In a spring-closed holding brake, a plate is pushed by springs against a friction disc and pulled back by an electromagnet. Design that plate; 12,000 a year.

Datum: the magnet's pole face and the shaft axis.
- Magnet: 45 mm across, inner pole out to 22 mm diameter, outer pole from 35 to 45 mm.
- Stroke 0.2 mm. A fixed counter-plate stands 6.1 mm from the pole face, and the friction disc between is 3.0 mm thick, rubbing from 30 to 35 mm diameter.
- Six springs of 14.7 N press on a 40 mm circle, at 30° and every 60° from there.
- Three fixed pillars of 3.6 mm on a 39.5 mm circle, at 0, 120 and 240°, guide the plate and take its 0.5 N m.
- A 10.5 mm shaft turns in the middle.
- Two 1 mm wires pass the rim at 180°, 20.7 mm from the axis, 1.5 mm to each side.
- Dry air inside a sealed motor.

The plate has to carry flux and lie flat on two faces. Low-carbon DC01 does the first at little cost; it is blanked from strip, then ground on both sides. Zinc plating protects it.

The neighbours leave 6.1 − 3.0 − 0.2 = 2.9 mm for its thickness, and it uses all of it, since thinner iron would carry less flux. The outside matches the magnet at 45 mm. The 11.5 mm bore clears the shaft by 0.5 mm all round and leaves iron over nearly all of the inner pole.

The pillar holes leave only 0.9 mm of iron to the rim, too little to pierce in 2.9 mm strip, so they are drilled after blanking and reamed to 3.7 mm: 0.1 mm lets the plate slide, and at this radius costs only 0.3° of play. Each pillar carries 500 / (3 × 19.75) = 8.4 N.

A notch 5 mm wide lets the wires by. It ends 18.5 mm from the axis, 1 mm outside the friction band.

The model, in CadQuery:

```python
"""Armature. Slides on the three pillars (spacers below), which take its torque.

Origin on the shaft axis, in the face toward the magnet, 0.2 mm off the pole face with the brake closed; +Z points away from the magnet.
"""

import cadquery as cq

yoke_d = 45
spacer_pcd = 39.5
wire_way = 5
armature_t = 2.9
armature_bore = 11.5
wire_notch_r = 21
spacer_d, spacer_play = 3.6, 0.1


rim_notch = (
    cq.Workplane("XY")
    .center(-(wire_notch_r + wire_way), 0)
    .slot2D(3 * wire_way, wire_way)
    .extrude(armature_t)
)

armature = (
    cq.Workplane("XY")
    .circle(yoke_d / 2)
    .circle(armature_bore / 2)
    .polarArray(spacer_pcd / 2, 0, 360, 3)
    .circle((spacer_d + spacer_play) / 2)
    .extrude(armature_t)
    .cut(rim_notch)
)

result = armature
```
